This part turns with the key and pulls the door of a switchgear box shut against its gasket. The latch's axis is the datum, and the part works in a plane square to it.

- Spindle: an 8 mm square, 2.8 mm long, with an M6 thread in its end. It turns 90 degrees.
- Keeper on the door: a flat lip 24 mm wide, centred in front of the axis. With the door fully shut, the lip's door-side face is 30 mm from the axis. Your part bears on that face.
- Travel: the last 2.6 mm of closing squeezes the gasket, and the key should do that work.
- Load: 111 N toward the door (205 N of gasket push x 342 / 632, taken about the hinges). It must not turn the latch back.
- Room: wired devices begin 36 mm behind the axis. In front, 63 mm is free.

It has to stop against the keeper when shut and clear it when open. Indoor air, 500 a year.

A flat hook does this, laser-cut from 3 mm S235 and zinc-plated. Its inner edge is the working face. It starts at a radius of 35.3 mm at the tip and falls to 32.3 mm. That is 3 mm of draw against the 2.6 mm needed, so the key squeezes the gasket without a push on the door.

The last stretch of the edge is an arc about the axis that touches both corners of the lip. The door's push there runs through the spindle and cannot turn the hook back. The end of the throat meets the lip's side and is the stop.

Over the lip the hook is a band 11 mm wide. If the lip's far corner took all the load, the band's root would see 111 N x 26 mm / (3 x 11² / 6) = 48 MPa, which S235 carries easily.

The hole is 8.1 mm square. At 3 mm the hook is thicker than the 2.8 mm square is long, so an M6 screw clamps it. Turned open, it reaches 31 mm behind the axis.

The model, in CadQuery:

```python
"""Latch hook."""

from math import cos, hypot, radians, sin
import cadquery as cq

STEEL = 3
LATCH_SQUARE = 8
KEEPER_UP = 30
KEEPER_W = 24

side = KEEPER_W / 2
reach = hypot(KEEPER_UP, side)
tip, back = (
    (-(reach + extra) * sin(radians(50)), (reach + extra) * cos(radians(50)))
    for extra in (3, 11)
)
root = ((reach + 11) * sin(radians(45)), (reach + 11) * cos(radians(45)))

hook = (
    cq.Workplane("XY")
    .moveTo(*root)
    .lineTo(8, -8)
    .lineTo(-4, 11)
    .lineTo(side, 22)
    .lineTo(side, KEEPER_UP)
    .radiusArc((-side, KEEPER_UP), -reach)
    .radiusArc(tip, -2 * reach)
    .lineTo(*back)
    .radiusArc(root, reach + 11)
    .close()
    .extrude(STEEL)
    .union(cq.Workplane("XY").circle(13).extrude(STEEL))
    .cut(cq.Workplane("XY").rect(LATCH_SQUARE + 0.1, LATCH_SQUARE + 0.1).extrude(STEEL))
)

result = hook
```
